In a drone's hub, two 1.5 mm plates clamp each 10 mm square arm, a tube with 0.8 mm walls, by vertical M3 bolts 48 and 75 mm from the hub axis. This piece surrounds one bolt in reamed 4.5 mm holes through plates and arm, keeps them in line, and stops the bolt from crushing the tube, yet the plates must grip the arm first; their outer faces are nominally 13.0 mm apart, and paint changes that from arm to arm. The outer bolts also hold a cage hoop on the upper plate and, on three arms, a leg under the lower one; these bear on the sleeve's ends round 3.4 mm bolt holes. The bolt pulls about 1,300 N, a hard landing adds a sideways moment of up to 3.4 N m on the pair, and 36 are needed a year.

A hollow dowel does both jobs. Its outside is 4.44 mm, which leaves 0.06 mm of play in the reamed holes, and its 3.1 mm bore passes the M3 bolt.

The length is 12.85 mm, 0.15 mm under the nominal stack. The plates close by that much onto the arm, and then the sleeve takes the rest of the pull. Since paint varies, each sleeve is turned, parted off long and faced to 0.15 mm under its own measured stack.

A 0.15 mm chamfer leads each end into the holes and leaves 5.9 mm² of end face, of which only 4.4 mm² touches a hoop or leg round its 3.4 mm hole. The arm takes some of the pull, but how much is not worked out, so the sleeve is sized for the whole 1,300 N, which makes 297 MPa there. That is too much for 6061-T6, at about 275 MPa, but not for 7075-T6, at about 500 MPa. With a 0.3 mm chamfer only 2.5 mm² would touch, at 520 MPa, too much even for 7075-T6. The sideways moment puts 3.4 / 0.027 = 126 N on each sleeve, which is little.

The model, in CadQuery:

```python
"""Hub sleeve. Hollow dowel and crush sleeve in one; z = 0 is its middle."""

import cadquery as cq

ARM_W = 10
SLEEVE_HOLE, SLEEVE_PLAY, SLEEVE_BORE = 4.5, 0.06, 3.1  # a sleeve on each hub bolt dowels the arm to both plates
SLEEVE_SHORT = 0.15  # the plates grip the arm by so much, and then the sleeve bears the bolt
PLATE_T = 1.5
PLATE_TOP = ARM_W / 2 + PLATE_T
SLEEVE_D, SLEEVE_L = SLEEVE_HOLE - SLEEVE_PLAY, 2 * PLATE_TOP - SLEEVE_SHORT
EDGE = 0.15  # small, since a hoop or leg bears on the end only outside its own 3.4 mm hole

sleeve = (
    cq.Workplane("XY")
    .cylinder(SLEEVE_L, SLEEVE_D / 2)
    .edges("%CIRCLE")
    .chamfer(EDGE)
    .faces(">Z")
    .workplane(origin=(0, 0, 0))
    .hole(SLEEVE_BORE)
)

result = sleeve
```
